In a 400 A plug, this part makes the sliding electrical contact between a fixed copper socket and a round pin. Depths are from the socket's mouth.

- Socket: a 13.8 mm seat from 2 to 23.9 mm deep, behind a 13.15 mm lip that the part must pass when fitted and that then retains it
- Pin: 12 mm diameter; when mated, its full diameter spans 2.7 to 16.5 mm. An 11.4 mm plastic cap goes in ahead of it.
- Current: 400 A continuous and 10 kA for 5 ms
- Its share of the mating force: at most 60 N
- It must keep its pressure when warm
- 50,000 a year

The contact must be a good spring and a fair conductor, so I use mill-hardened beryllium copper with a silver finish. It is stamped as a comb from 0.5 mm strip, bowed and rolled into a split cage.

There are 23 strips, each 1.2 mm wide. They touch the pin at the waist and the socket at both ends, so the current sees 23 × 1.2 × 0.5 × 2 = 28 mm². The 10 kA pulse warms them by about 7 K.

The waist opens to 11.6 mm. The cap slips through, and the pin then spreads each strip by 0.2 mm. At an estimated 5.6 N a strip and friction of 0.3, sliding takes 23 × 5.6 × 0.3 = 39 N. While the pin spreads the strips it also climbs their slope, 0.57 mm in 8 mm, which adds 0.07 to the friction. The force then peaks at 23 × 5.6 × 0.37 = 48 N, within the 60 N allowed. A waist of 11.5 mm is too tight: the pin spreads each strip by 0.25 mm, the strip presses with 7 N, and the peak is 23 × 7 × 0.38 = 61 N.

A split band joins the strips at the deep end. At the mouth end they finish as separate feet that can slide as the strips flatten. The place of a 24th strip is left out, and this 2.4 mm gap lets the band close to pass the lip.

CAD program (FreeCAD, mm):

```python
"""Crown spring. z = 0 is the band's end, 23.7 deep in the socket; z runs towards the socket's mouth."""

from math import cos, pi, radians, sin, sqrt
import FreeCAD as App
import Part
from FreeCAD import Vector

PIN_D = 12
SEAT_D = 13.8
CROWN_T, CROWN_L, CROWN_BAND, CROWN_SIDES, STRIP_W, PRELOAD = 0.5, 21.5, 2, 24, 1.2, 0.2
CROWN_KNEE, CROWN_WAIST, CROWN_FOOT = 3, 12, 20  # from the band's end
CROWN_R = sqrt(SEAT_D ** 2 - STRIP_W ** 2) / 2  # both edges of each strip bear on the seat
CROWN_BEND = 2 * CROWN_T
CROWN_RISE = CROWN_R - CROWN_T - PIN_D / 2 + PRELOAD


def prism(points, direction):
    return Part.Face(Part.makePolygon(points + points[:1])).extrude(direction)


def rounded_prism(r, bend):
    """A prism as high as the band, r from its axis to its flats, with rounded corners."""
    corner = r / cos(pi / CROWN_SIDES)
    angles = [radians((i + 0.5) * step) for i in range(CROWN_SIDES)]
    body = prism([Vector(corner * cos(a), corner * sin(a), 0) for a in angles], Vector(0, 0, CROWN_BAND))
    upright = [e for e in body.Edges if abs(e.Vertexes[0].Z - e.Vertexes[-1].Z) > CROWN_BAND / 2]
    return body.makeFillet(bend, upright)


# A split cage of waisted strips, sprung into its seat and drawn before the pin spreads it; each strip then presses with 5.6 N
# At the mouth end the strips finish as separate feet, which slide on the socket's seat
waist = [(CROWN_R, CROWN_BAND), (CROWN_R, CROWN_KNEE), (CROWN_R - CROWN_RISE, CROWN_WAIST), (CROWN_R, CROWN_FOOT), (CROWN_R, CROWN_L)]
step = 360 / CROWN_SIDES
outline = waist + [(r - CROWN_T, z) for r, z in reversed(waist)]
strip = prism([Vector(r, -STRIP_W / 2, z) for r, z in outline], Vector(0, STRIP_W, 0))

band = rounded_prism(CROWN_R, CROWN_BEND + CROWN_T).cut(rounded_prism(CROWN_R - CROWN_T, CROWN_BEND))
turn = App.Rotation(Vector(0, 0, 1), step)
seam = [turn.multVec(Vector(r, -STRIP_W / 2, 0)) for r in (CROWN_R - 1, CROWN_R + 1)]
gap = [Vector(p.x, -p.y, 0) for p in seam] + list(reversed(seam))
band = band.cut(prism(gap, Vector(0, 0, CROWN_BAND)))

strips = [strip.rotated(Vector(0, 0, 0), Vector(0, 0, 1), i * step) for i in range(1, CROWN_SIDES)]
crown = band.multiFuse(strips).removeSplitter()

result = crown
Part.show(result)
```
